A drone's arm folds at the frame's corner; this is the joint's fixed half. Datum: middle of the frame's upright 84 x 80 mm face, x outward, z up, y to the right looking outward.

- Frame: M5 threads at (y,z) = (-36,-34), (36,-34), (-37,24.5), (12,29); 4 mm dowels at (±36,0). Leads pass through a central 44 mm port.
- Arm: a 50 mm tube along x. Its fork, 28 mm wide inside with a 1 mm gap above and below the fixed half, swings on an upright 8 mm pin at x=35, y=36, by 125 degrees toward +y, and stops there.
- Lock at x=110 to 134: a strap with a 12 mm tongue on a 5 mm pin at (24,-35), and an M5 bolt in a 10 mm trunnion at (-20,40) that swings up by 120 degrees.
- Load: 327 N upward at x=722.
- Rain and pesticide; 400 a year.

Flange, pin tongue, tube cradle and lock jaw have to hold their places to one another, so they are one piece. Milling it from solid would waste most of the block; investment casting in A356 forms it nearly finished. The bores for pin, trunnion and strap pin are reamed, and the dowel seats drilled.

The load gives 327 N x 722 mm = 236 N m at the frame. The flange is 9 mm thick, and its lower screws take about 1.5 kN each.

The half-round cradle opens toward the pin, so the tube can swing out. It is bored 52.4 mm at its foot, where the arm's root swings, then 51 mm, and fits the tube only in the jaw. There the tube pushes with 2.6 kN. Bending gives 28 MPa in the 6 mm wall; the open section's twist comes on top and needs a load test.

The tongue is 26 mm high and carries the face that stops the arm at 125 degrees.

The part in build123d (millimetres):

```python
"""Rear left hinge base.

Drawn with y toward the pin, as in the brief, then mirrored at the end:
the finished solid's y points left looking outward, and its pin stands at y = -36.
"""

import math
from build123d import *

FRAME_H = 80
SEAT_W = 84
FOLD = 125
FLANGE_T, HINGE_SCREWS = 9, [(-36, -34), (36, -34), (-37, 24.5), (12, 29)]
HINGE_DOWELS = [(-36, 0), (36, 0)]
DOWEL_D = 4
DOWEL_HOLE = 6.5
PIN, PIN_D = (35, 36), 8
FORK_GAP = 28
TONGUE_FOOT = 40
THRUST_T = 1
TONGUE_H = FORK_GAP - 2 * THRUST_T
COLLAR_X, COLLAR_W, COLLAR_R = 122, 24, 36
CRADLE_BORE, CRADLE_FOOT_BORE = 51, 52.4  # the root swings in the foot
CRADLE_D, CRADLE_FOOT_D, CRADLE_STEP = 63, 68, 44
STRAP_PIN = (24, -35)
TRUNNION = (-20, 40)
STRAP_TONGUE = 12
PIN_SEAT = 4.98
TRUNNION_D = 10
BOLT_SLOT = 6.6
NUT_TRAP_W = 8.5
NUT_TRAP_Z = 28.3
BOLT_OPEN = 120
TUBE_D = 50
POINT = 0.3  # the length of a twist drill's point, in diameters
NUT_FLATS = {4: 7, 5: 8, 6: 10, 8: 13, 16: 20}
ADD = Mode.ADD
CUT = Mode.SUBTRACT
X = Vector(1, 0, 0)
Z = Vector(0, 0, 1)


def tan(angle):
    return math.tan(math.radians(angle))


def polar(r, angle, about=(0, 0)):
    return about[0] + r * math.cos(math.radians(angle)), about[1] + r * math.sin(math.radians(angle))


def about_x(half):
    """An outline from its half, mirrored about its first axis."""
    return [*half, *((a, -b) for a, b in reversed(half) if b)]


def rectangle(us, vs):
    return [(us[0], vs[0]), (us[1], vs[0]), (us[1], vs[1]), (us[0], vs[1])]


def span(width, middle=0):
    return middle - width / 2, middle + width / 2


def inset(points, by):
    """The polygon, anticlockwise, with each side moved inward."""
    p = [Vector(*q) for q in points]
    if sum(p[i - 1].cross(p[i]).Z for i in range(len(p))) < 0:
        p.reverse()
    normals = [Z.cross(p[i] - p[i - 1]).normalized() for i in range(len(p))]
    moved = [q + (a + b) * (by / (1 + a.dot(b))) for q, a, b in zip(p, normals, normals[1:] + normals[:1])]
    return [(q.X, q.Y) for q in moved]


def outline(plane, points, r=0):
    with BuildSketch(plane) as sketch:
        Polygon(*inset(points, 0), align=None)
        if r:
            fillet(sketch.vertices(), r)
    return sketch.sketch


def pad(points, heights, plane=Plane.XY, r=0, draft=0, mode=ADD):
    """Extrudes a polygon between two heights; with draft it narrows from the first to the second."""
    start, end = heights
    first, lean = outline(plane.offset(start), points, r), abs(end - start) * tan(draft)
    if draft:
        return loft([first, outline(plane.offset(end), inset(points, lean), r and r - lean)], ruled=True, mode=mode)
    return extrude(first, end - start, dir=plane.z_dir, mode=mode)


def brick(xs, ys, zs, **how):
    return pad(rectangle(xs, ys), zs, **how)


def peg(at, way, d, length, draft=0):
    plane = Plane(Vector(at), z_dir=way)
    return Solid.make_cone(d / 2, d / 2 - length * tan(draft), length, plane) if draft else Solid.make_cylinder(d / 2, length, plane)


def holes(places, way, d, depth, draft=0):
    add([peg(at, way, d, depth, draft) for at in places], mode=CUT)


def blind_holes(places, way, d, depth):
    """Drilled holes that end in the drill's point."""
    for at in places:
        turned([(0, 0), (d / 2, 0), (d / 2, depth), (0, depth + POINT * d)], Plane(Vector(at), z_dir=way), CUT)


def turned(profile, plane=Plane.XY, mode=ADD):
    """Revolves (radius, height) points about the plane's normal."""
    section = outline(Plane(plane.origin, plane.x_dir, -plane.y_dir), profile)
    return revolve(section, Axis(plane.origin, plane.z_dir), mode=mode)


FORK_FLOOR = PIN[1] - TUBE_D / 2
FOLD_STOP = [polar(along, FOLD, polar(FORK_FLOOR, FOLD - 90, PIN)) for along in (4, 9)]
BOLT_STOP = polar(NUT_FLATS[5] / math.sqrt(3), BOLT_OPEN - 90, TRUNNION)  # swung past upright, the bolt stays open on its nut's corner
NUT_TRAP = [(-50, NUT_TRAP_Z), (BOLT_STOP[0] + (NUT_TRAP_Z - BOLT_STOP[1]) / tan(BOLT_OPEN), NUT_TRAP_Z), polar(20, BOLT_OPEN, BOLT_STOP), (-50, 60)]


def hinge_flange(roll):
    return Plane(Rot(-roll, 0, 0) * Plane.YZ.location)


drilled = True
hand = -1
roll = 0
drilled = drilled

collar = Plane.YZ.offset(COLLAR_X - COLLAR_W / 2)
flange = hinge_flange(roll)
with BuildPart() as base:
    turned([(0, 0), (CRADLE_FOOT_D / 2 + 3, 0), (CRADLE_FOOT_D / 2 + 3, FLANGE_T), (CRADLE_FOOT_D / 2, FLANGE_T + 4), (CRADLE_FOOT_D / 2, CRADLE_STEP),
            (CRADLE_D / 2, CRADLE_STEP + 3), (CRADLE_D / 2, COLLAR_X), (0, COLLAR_X)], Plane.YZ)
    split(bisect_by=Plane.XZ, keep=Keep.TOP)
    brick(span(SEAT_W), span(FRAME_H), (0, FLANGE_T), plane=flange, r=7)
    with BuildSketch(collar):
        Circle(COLLAR_R)
        Rectangle(60, 100, align=(Align.MIN, Align.CENTER), mode=CUT)
        with Locations(TRUNNION):
            Circle(9)
        Polygon(polar(COLLAR_R, 165), (0, 30), (0, COLLAR_R), (-6, COLLAR_R), polar(9, 25, TRUNNION), polar(9, 165, TRUNNION), align=None)
        with Locations(STRAP_PIN):
            Circle(7)
        Polygon(polar(COLLAR_R, 235), (-4, STRAP_PIN[1] - 7), polar(7, -90, STRAP_PIN), polar(7, 90, STRAP_PIN), (8, STRAP_PIN[1] + 7), (0, -TUBE_D / 2 - 1), align=None)
    extrude(amount=COLLAR_W)
    with BuildSketch():
        Polygon((FLANGE_T - 1, PIN[1] - 12), polar(8, -81, PIN), polar(8, 35, PIN), *FOLD_STOP, (FLANGE_T + 4, 43), (FLANGE_T - 1, 40), align=None)
        with Locations(PIN):
            Circle(8)
    extrude(amount=TONGUE_H / 2, both=True)
    pad(about_x([(FLANGE_T - 1, TONGUE_FOOT / 2), (PIN[0] - 14, TONGUE_H / 2)]), (-30.5, -41), Plane.XZ)
    turned([(0, 0), (CRADLE_FOOT_BORE / 2, 0), (CRADLE_FOOT_BORE / 2, CRADLE_STEP), (CRADLE_BORE / 2, CRADLE_STEP + 3),
            (CRADLE_BORE / 2, collar.origin.X - 4), (TUBE_D / 2, collar.origin.X), (TUBE_D / 2, 150), (0, 150)], Plane.YZ, CUT)
    brick(span(BOLT_SLOT, COLLAR_X), (-50, 10), (TRUNNION[1] - 2.7, 60), mode=CUT)
    pad(NUT_TRAP, span(NUT_TRAP_W, COLLAR_X), Plane.YZ, mode=CUT)  # room for the bolt's nut, which sets the lock's grip: three flats past touching
    brick(span(STRAP_TONGUE + 0.5, COLLAR_X), (STRAP_PIN[0] - 10, 50), (-60, -20), mode=CUT)
    holes([flange.from_local_coords(p) for p in HINGE_SCREWS], X, 5.8, FLANGE_T)
    if drilled:
        holes([(*PIN, TONGUE_H / 2)], -Z, PIN_D, TONGUE_H)
        holes([collar.from_local_coords(TRUNNION)], X, TRUNNION_D, COLLAR_W)
        holes([collar.from_local_coords(STRAP_PIN)], X, PIN_SEAT, COLLAR_W)
        blind_holes([flange.from_local_coords(p) for p in HINGE_DOWELS], X, DOWEL_D, DOWEL_HOLE)
    if hand < 0:
        mirror(about=Plane.XZ, mode=Mode.REPLACE)

result = base.part
```
